Each of our robots has two small servo motors that drive toothed belts, and each needs a mount that also sets the belt's tension. That makes 600 mounts a year.

Take the motor shaft as the origin, with x along the belt. The motor has a 40 mm square flange, a 30 mm pilot 2.5 high, and two 4.5 mm holes on a 46 mm circle at 45° and 225°. Its screws enter from the motor's side. The body hangs through a 48 × 50 mm window (x by z) in a flat aluminium wall. Four M4 threads in the wall stand 60 mm apart in x and 40 mm in z, centred on the nominal shaft position.

The shaft must move at least 1.5 mm either way along x. The belt pulls along x with up to 150 N, its middle 16 mm above the wall. Keep within 85 × 60 mm and 6 mm of height under the pulley. It's dry, under a cover.

The mount is one flat plate, laser cut from 5 mm S235 steel and zinc plated. Steel lets the motor's M4 screws thread straight into the plate with 5 mm of engagement, so no nuts are needed where no spanner reaches. The same 5 mm swallows the 2.5 mm pilot.

The plate measures 78 × 56 mm. It bridges the window and bears on 15 mm of wall at each end, where the four screws are. Their holes are slots, 4.5 mm wide, with 4 mm between end centres along x. This gives the shaft 2 mm of travel each way for tightening the belt.

The pilot hole is 30.3 mm, as the motor need only be centred roughly: the slots set the belt. Four M4 screws at an assumed 4 kN each, with a friction of 0.15, hold 2.4 kN against the belt's 150 N, so the setting doesn't creep. The two motor threads are tapped in a jig.

The part in FreeCAD (millimetres):

```python
"""Motor plate, flat on the wall at z = 0, with the pulley toward +z; the brief's z is y here."""

import math
import FreeCAD as App
import Part
from FreeCAD import Vector

CLEAR = {3: 3.4, 4: 4.5, 5: 5.5, 6: 6.6, 8: 9, 10: 11}
MINI_PILOT = (30, 2.5)
MINI_CIRCLE = 46
MOTOR_PLATE = (78, 56)
MOTOR_PLATE_THICK = 5
MOTOR_SLOTS = (60, 40, 4)


def polar(radius, angle, centre=(0, 0)):
    return centre[0] + radius * math.cos(math.radians(angle)), centre[1] + radius * math.sin(math.radians(angle))


def circle_of(diameter, count, start=0, centre=(0, 0)):
    return [polar(diameter / 2, start + 360 * k / count, centre) for k in range(count)]


def corners(width, height, centre=(0, 0)):
    return [(centre[0] + i * width / 2, centre[1] + j * height / 2) for i, j in ((-1, -1), (1, -1), (1, 1), (-1, 1))]


def slot(x, y, length, width, height):
    """A slot along x, with length between the centres of its ends."""
    a, r = length / 2, width / 2
    wire = Part.Wire([
        Part.LineSegment(Vector(x - a, y - r, 0), Vector(x + a, y - r, 0)).toShape(),
        Part.Arc(Vector(x + a, y - r, 0), Vector(x + a + r, y, 0), Vector(x + a, y + r, 0)).toShape(),
        Part.LineSegment(Vector(x + a, y + r, 0), Vector(x - a, y + r, 0)).toShape(),
        Part.Arc(Vector(x - a, y + r, 0), Vector(x - a - r, y, 0), Vector(x - a, y - r, 0)).toShape(),
    ])
    return Part.Face(wire).extrude(Vector(0, 0, height))


MINI_SPOTS = circle_of(MINI_CIRCLE, 2, 45)

width, height = MOTOR_PLATE
plate = Part.makeBox(width, height, MOTOR_PLATE_THICK, Vector(-width / 2, -height / 2, 0))
upright = [e for e in plate.Edges if e.BoundBox.ZLength > MOTOR_PLATE_THICK / 2]
plate = plate.makeFillet(4, upright)

cutters = [Part.makeCylinder(MINI_PILOT[0] / 2 + 0.15, MOTOR_PLATE_THICK)]
for x, y in corners(*MOTOR_SLOTS[:2]):
    cutters.append(slot(x, y, MOTOR_SLOTS[2], CLEAR[4], MOTOR_PLATE_THICK))  # tightens the belt
# motor screws
for x, y in MINI_SPOTS:
    cutters.append(Part.makeCylinder(4 / 2, MOTOR_PLATE_THICK, Vector(x, y, 0)))

result = plate.cut(cutters)
Part.show(result)
```
